Each side wall of a battery box has a large opening for a recessed handle. The wall is 1.2 mm DC01 sheet, only 101 mm deep from front to rear, and needs stiffening round the opening from inside. Positions are from the opening's middle.

- The handle's body, 86 long from front to rear and 36 high, passes through with a root radius of 0.4.
- Behind the wall, two clamps hold the handle. Their legs press on the stiffening; they stand 94 apart over their outsides and run to 48 above and below.
- To the front the wall ends at 50, and to the rear its bend starts at 48.6.
- A lip of 1.2 mm sheet is welded inside the wall's front edge. It is cut out round the stiffening, to 48.5 in front and 50.5 above and below.
- A fitter lifts with 400 N, 23 mm outside the wall, which also twists the wall with 400 x 23 = 9.2 N m.
- The box is welded before it is painted.

With two handles a pack and 2,000 packs, we need 4,000 a year.

Taken alone, the wall is too weak. If half of the 9.2 N m goes up and half down, 4,600 N mm on 101 x 1.2² / 6 = 24 mm³ gives 190 MPa, and the opening's corners raise that. DC01 can yield from 140.

I weld on a flat frame of 3 mm S235. Above and below the opening it is much stiffer than the sheet and takes nearly all the bending, at about 30 MPa. Beside the opening only two bars 4.6 mm wide are left, with 2 x 4.6 x 3² / 6 = 14 mm³. Alone they would see up to 330 MPa, and S235 yields at 235, so they need the help of the rear wall, the front lip and the handle itself. Above and below the frame the sheet, too, has only the rear wall and the front lip to help it. A proof load has to confirm both. If the bars stay bent, the frame must be 4 mm thick, which brings them to 190 MPa, and the clamps' legs 1 mm shorter. A flat part with one opening needs only a laser.

The outline follows the clamps. At 96 from front to rear it carries their legs with 1 mm to spare on each side, and still ends 0.6 mm before the wall's rear bend. At 100 high it reaches 2 mm past the legs, so they never press on bare sheet.

The opening is 86.8 x 36.8, which is 0.4 mm clear of the handle's body all round, so its root radius fits.

CAD program (CadQuery, mm):

```python
"""Handle plate. Spot welded inside the tray's wall, which would yield at the opening's corners under half the battery's weight."""

import cadquery as cq

THICK = 3
DISH_MOUTH = (82, 32)
DISH_WALL = 2
DISH_BODY = (DISH_MOUTH[0] + 2 * DISH_WALL, DISH_MOUTH[1] + 2 * DISH_WALL)
DISH_ROOT = 0.4
DISH_OPENING, HANDLE_PLATE = [size + 2 * DISH_ROOT for size in DISH_BODY], (96, 100)

plate = cq.Workplane("XY").rect(*HANDLE_PLATE).extrude(THICK).edges("|Z").fillet(4)
opening = cq.Workplane("XY").rect(*DISH_OPENING).extrude(THICK).edges("|Z").fillet(3)

result = plate.cut(opening)
```
